A palletizing arm stands on four legs between a steel floor plate and a steel top plate, whose facing surfaces are 350 mm apart. Counted from the floor plate, sills 50 mm wide meet two adjacent sides of each leg from 0 to 80 mm, and rails 50 mm wide meet the same sides from 310 to 350 mm. When the arm swings into its end stop, the twist on the stand gives each leg 11.2 kN along one of these directions and 14.4 kN along the other, at once; normal swinging brings 4 kN sideways, to and fro. The weight adds up to 6 kN. The stand is indoors, in dust, and 800 legs are needed a year.

The sideways load decides this part. Sill and rail hold the leg at both ends of a clear 230 mm, so each force bends it with a lever of 115 mm: 1.29 and 1.66 kN m. Box tube suits bending in both directions, and its flat sides meet the sills and rails squarely. At 50 x 50 mm it is as wide as they are.

With an 8 mm wall and 12 mm corners the second moment is about 351,000 mm⁴, and the worst corner sees 180 MPa. The weight adds 5 MPa. S235 yields at 235 MPa; a 5 mm wall would reach about 240. Normal swinging gives a stress range of about 79 MPa, so the welds' fatigue life is to be tested. The leg is sawn square to 350 mm.

CAD program (CadQuery, mm):

```python
"""Leg."""

import cadquery as cq

STAND_H = 385
FLOOR_PLATE = (900, 680, 15)
TOP_T = 20
LEG = 50
LEG_TUBE = (8, 12)
LEG_L = STAND_H - TOP_T - FLOOR_PLATE[2]


def make_box_tube(high, length, wall, corner):
    outer = cq.Workplane("XY").rect(LEG, high).extrude(length).edges("|Z").fillet(corner)
    inner = (
        cq.Workplane("XY")
        .rect(LEG - 2 * wall, high - 2 * wall)
        .extrude(length)
        .edges("|Z")
        .fillet(corner - wall)
    )
    return outer.cut(inner)


result = make_box_tube(LEG, LEG_L, *LEG_TUBE)
```
